A small vertical axis needs a shelf to carry its screw motor in front of a column 30 mm wide, 500 a year. With the datum in the middle of the column's front face at the level of the motor's flange (y forward, z up), the motor stands on top with its axis at y 21, a 22 mm pilot and M2.5 threads 2.5 mm deep on a square of 23 mm, and its screw runs down through the shelf with up to 35 N of thrust. The column offers M3 screws from behind at x ±5 and 3 mm dowels, standing out 4.5 mm, at x ±11.5, all at z −3; a home sensor is screwed to a front face at y 39 with M3 screws at x ±4, z −3.

The shelf sets the screw parallel to its guide, so its top and rear face must be square. It is milled from 6061-T6, 30 x 39 x 6 mm, and black anodised.

At the column the thrust makes 35 x 21 = 735 N mm. With the edge holes taken off, the section modulus is about 175 mm³, so the stress is 4.2 MPa. Beside the bore, the front motor screws' half of the thrust makes 17.5 x 14.5 / 52 = 5 MPa. The two rear screws, 3 mm from the pivoting edge, share 735 / 3 = 245 N. The dowels keep the height and take the shear.

Six millimetres also suits an 8 mm motor screw, which enters the motor by 2 of its 2.5 mm.

The 22.1 mm bore limits the holes in the edges. The rear threads are 8 mm deep and the front ones only 4.8 mm, so that their drill points stop short of the bore. The dowel holes, 5 mm deep, end before the motor's screw holes.

The part in build123d (millimetres):

```python
"""Motor shelf. The origin lies 34 above the motor's flange and 8 behind the column's front face; z points up and y backward, so the shelf reaches toward -y."""

import math
from build123d import *

PITCH = {2.5: 0.45, 3: 0.5, 4: 0.7, 5: 0.8, 6: 1}
CLEAR = {2.5: 2.9, 3: 3.4, 4: 4.5, 5: 5.5}
PIN_SLIP = 3.02
REAM_RUN_OUT = 0.7
NEMA11_HOLES = 23
PILOT = 22
SENSOR_HOLES = 8
HEAD_HALF = 15
Z_FRAME_T = 8
HEAD_SCREWS_X = 5
HEAD_PINS_X = 11.5
PIN_DEEP = 5
Z_AXIS = -29
SHELF_TOP, SHELF_T, SHELF_FRONT = -34, 6, -47
SHELF_TAP_DEEP = 8
SENSOR_TAP_DEEP = 4.8
CUT = Mode.SUBTRACT
WAY = {"x": Vector(1, 0, 0), "y": Vector(0, 1, 0), "z": Vector(0, 0, 1)}


def across(axis, at):
    return {"x": Plane.YZ.offset(at), "y": Plane.XZ.offset(-at), "z": Plane.XY.offset(at)}[axis]


def grid(centre, pitch):
    """Four spots on a rectangle."""
    return [(centre[0] + u * pitch[0] / 2, centre[1] + v * pitch[1] / 2) for u in (-1, 1) for v in (-1, 1)]


def outline(axis, at, corners):
    """A polygon; a corner with a third number is rounded to that radius."""
    with BuildSketch() as sketch:
        with BuildLine():
            Polyline(*[c[:2] for c in corners], close=True)
        make_face()
        for u, v, radius in (c for c in corners if len(c) > 2):
            fillet(sketch.vertices().sort_by_distance((u, v, 0))[0], radius)
    return across(axis, at) * sketch.face()


def prism(axis, corners, start, end, mode=Mode.ADD):
    extrude(outline(axis, start, corners), amount=abs(end - start), dir=WAY[axis] * math.copysign(1, end - start), mode=mode)


def rounds(axis, spots, d, start, end, mode=Mode.ADD):
    with BuildSketch(across(axis, start)) as sketch:
        with Locations(*spots):
            Circle(d / 2)
    extrude(sketch.sketch, amount=abs(end - start), dir=WAY[axis] * math.copysign(1, end - start), mode=mode)


def holes(axis, spots, d, start, end):
    rounds(axis, spots, d, start, end, CUT)


def blind_taps(axis, spots, d, face, bottom):
    """Threads down to bottom, drilled three pitches deeper."""
    holes(axis, spots, d, face, bottom)
    holes(axis, spots, d - PITCH[d], face, bottom + math.copysign(3 * PITCH[d], bottom - face))


def blind_reams(axis, spots, d, face, bottom):
    """Reamed down to bottom, and drilled a little deeper."""
    holes(axis, spots, d, face, bottom)
    holes(axis, spots, round(d - 0.2, 1), face, bottom + math.copysign(REAM_RUN_OUT, bottom - face))


Z_MOTOR_SCREWS = grid((0, Z_AXIS), (NEMA11_HOLES, NEMA11_HOLES))
SHELF_MIDDLE = SHELF_TOP - SHELF_T / 2
SHELF_REAR_SCREWS, SHELF_PINS = ([(u * x, SHELF_MIDDLE) for u in (-1, 1)] for x in (HEAD_SCREWS_X, HEAD_PINS_X))
Z_SENSOR_SCREWS = [(u * SENSOR_HOLES / 2, SHELF_MIDDLE) for u in (-1, 1)]

faces = (SHELF_TOP - SHELF_T, SHELF_TOP)
with BuildPart() as shelf:
    prism("z", [(-HEAD_HALF, -Z_FRAME_T), (-HEAD_HALF, SHELF_FRONT, 2), (HEAD_HALF, SHELF_FRONT, 2), (HEAD_HALF, -Z_FRAME_T)], *faces)
    holes("z", [(0, Z_AXIS)], PILOT + 0.1, *faces)
    holes("z", Z_MOTOR_SCREWS, CLEAR[2.5], *faces)
    blind_taps("y", SHELF_REAR_SCREWS, 3, -Z_FRAME_T, -Z_FRAME_T - SHELF_TAP_DEEP)
    blind_reams("y", SHELF_PINS, PIN_SLIP, -Z_FRAME_T, -Z_FRAME_T - PIN_DEEP)
    blind_taps("y", Z_SENSOR_SCREWS, 3, SHELF_FRONT, SHELF_FRONT + SENSOR_TAP_DEEP)

result = shelf.part
```
